The operator of a fenced crane works it from a button box beside a steel post. The box hangs to one side of the post on two identical supports, one above the other.

- Datum: the box's centre. The post is 60 mm square, with its axis 195 mm to the left. The box's back is parallel to the post's front face and lies in front of it.
- The box is 250 mm wide. Its back is 2 mm sheet, with holes for M8 screws 80 mm left and right of centre, in two rows 220 mm apart. Each support serves one row.
- The screws are M8 x 10, put in from inside the box; the back of the support may be out of reach.
- Someone striking the stop button may push with 500 N at the box's middle.
- Indoors, dusty. 12 a year.

Each support is a flat strap that laps the post's front and runs behind the box. Laser cut from 8 mm S235, it is 50 mm wide and 315 mm long, from 215 mm left of the box's centre to 100 mm right. That gives a 50 mm lap on the post for the weld and 20 mm beyond the last screw.

Two straps share the push, 250 N each. The post's edge is 165 mm from the box's centre, so the strap bends with 41 N m there: 77 MPa on 50 x 8 mm. It gives by less than a millimetre, and the box feels solid.

The screws go into M8 threads in the strap, so no nuts are needed behind it. Through 2 mm of sheet, a 10 mm screw fills the 8 mm thickness exactly. The threads are cut after welding. The free end has 10 mm corner radii, and the strap is painted with the post.

The model, in CadQuery:

```python
"""Button box strap, drawn on end: +Y points to the right.

Y = 0 is level with the box's centre, X = 0 runs through the strap's row of screws, and Z = 0 lies on the post's front face.
"""

import cadquery as cq

STRAP_W = 50
STRAP_T = 8
BUTTON_SCREWS = (220, 160)
FENCE_X = -1140
BUTTON_X = -945


def row(count, pitch):
    return [pitch * (k - (count - 1) / 2) for k in range(count)]


width = STRAP_W
y0 = FENCE_X - BUTTON_X - 20
y1 = BUTTON_SCREWS[1] / 2 + 20
thickness = STRAP_T
holes = [(8, 0, y) for y in row(2, BUTTON_SCREWS[1])]
corner = 10

piece = (
    cq.Workplane("XY")
    .moveTo(0, (y0 + y1) / 2)
    .rect(width, y1 - y0)
    .extrude(thickness)
    .edges("|Z and >Y")
    .fillet(corner)
)
for d, x, y in holes:
    piece = piece.cut(cq.Workplane("XY").moveTo(x, y).circle(d / 2).extrude(thickness))

result = piece
```
